Two ferrite magnets are glued inside the can of a small DC motor. A spring in the gap between them has to push them apart, each against stops at its far edge, so that they sit in the right place.

- Push each magnet with about 3 N, and stay in the gap by friction.
- The can's bore is 33.98 mm. The magnets reach from 12.4 to 16.94 mm radius and are 33 mm long.
- The edges that face the gap lie on radial planes 50° apart.
- Stay within the magnets' length.
- A rotor of 24 mm diameter turns inside the magnets and must never be touched.
- Go in through the open rear end of the can.
- Work for the motor's life at 0 to 40 °C in dry air.
- Quantity: 100,000 a year.

A hairpin of 1 mm spring steel wire does this in one piece, bent on a wire former. Its two straight legs are 20 mm long and, once in the gap, have their ends 13 mm apart between centres. A bend of 6.5 mm radius joins them, no wider than the gap, so that only the leg ends press on the magnets.

Each leg's end lies in the corner between a magnet's edge and the can, with its centre at 16.49 mm radius. The can wall stops it moving outward and the magnet's edge takes its push. The bend crosses the gap in the same flat plane, and its wire passes 2.6 mm outside the rotor. Beside the bend the legs stand 0.3 mm off the magnets. The gap narrows inward, so the bend can tip toward the rotor by no more than 0.3 / tan 25° x 26 / 20 = 0.8 mm, which leaves 1.8 mm.

The bend's centre is 19.1 mm from the leg ends. With 3 N at the leg ends, the lever to the middle of the bend is 19.1 + 6.5 = 25.6 mm. The stress there is 3 x 25.6 / 0.098 = 780 MPa, which suits spring wire but not soft wire.

The model shows the hairpin free, as it leaves the former. Bent with parallel legs that just fill the gap, it would not push the magnets at all. So each leg splays by 7°, which puts the ends 17.8 mm apart between centres. The wire's bending stiffness is 206,000 x 0.0491 = 10,100 N mm², and legs and bend together count for 2 x 20³ / 3 + 6.5 x (2.90 x 19.1² + 3.97 x 19.1 x 6.5 + 1.57 x 6.5²) = 15,800 mm³. So 3 N closes the ends by 3 x 15,800 / 10,100 = 4.7 mm, and the gap closes them by 17.8 - 13.0 = 4.8 mm. Set the former on first samples, by the force at the leg ends when they are closed to 13 mm.

The hairpin is 26 mm long overall, so it fits within the 33 mm magnets.

The model, in build123d:

```python
"""Magnet spring, drawn free; the gap closes its splayed legs.

It lies flat in the YZ plane, with its legs toward +Z and the centre of the bend at z = 0.
The motor's axis runs parallel to Z, 15.15 mm from this plane.
"""

import math
from build123d import *

SHEET = 0.91  # wall of the can
CAN_D = 35.8
CAN_BORE = CAN_D - 2 * SHEET
MAGNET_ARC = 130
SPRING_WIRE = 1
SPRING_LEG = 20
SPRING_SPLAY = 7  # degrees, of each leg when free: 3 N once the ends are closed to 13 mm
SPRING_ON = CAN_BORE / 2 - SPRING_WIRE / 2  # the legs lie in the corners between magnet and can
SPRING_ANGLE = math.radians(90 - MAGNET_ARC / 2) - math.asin(SPRING_WIRE / 2 / SPRING_ON)
SPRING_R = SPRING_ON * math.sin(SPRING_ANGLE)
SPLAY_SIN, SPLAY_COS = math.sin(math.radians(SPRING_SPLAY)), math.cos(math.radians(SPRING_SPLAY))
ROOT_Y, ROOT_Z = SPRING_R * SPLAY_COS, -SPRING_R * SPLAY_SIN  # where the bend runs into a leg
END_Y, END_Z = ROOT_Y + SPRING_LEG * SPLAY_SIN, ROOT_Z + SPRING_LEG * SPLAY_COS

with BuildPart() as spring:
    with BuildLine(Plane.YZ) as path:
        Line((-END_Y, END_Z), (-ROOT_Y, ROOT_Z))
        ThreePointArc((-ROOT_Y, ROOT_Z), (0, -SPRING_R), (ROOT_Y, ROOT_Z))
        Line((ROOT_Y, ROOT_Z), (END_Y, END_Z))
    with BuildSketch(Plane((0, -END_Y, END_Z), x_dir=(1, 0, 0), z_dir=(0, -SPLAY_SIN, SPLAY_COS))):  # square to the leg
        Circle(SPRING_WIRE / 2)
    sweep(path=path.line)

result = spring.part
```
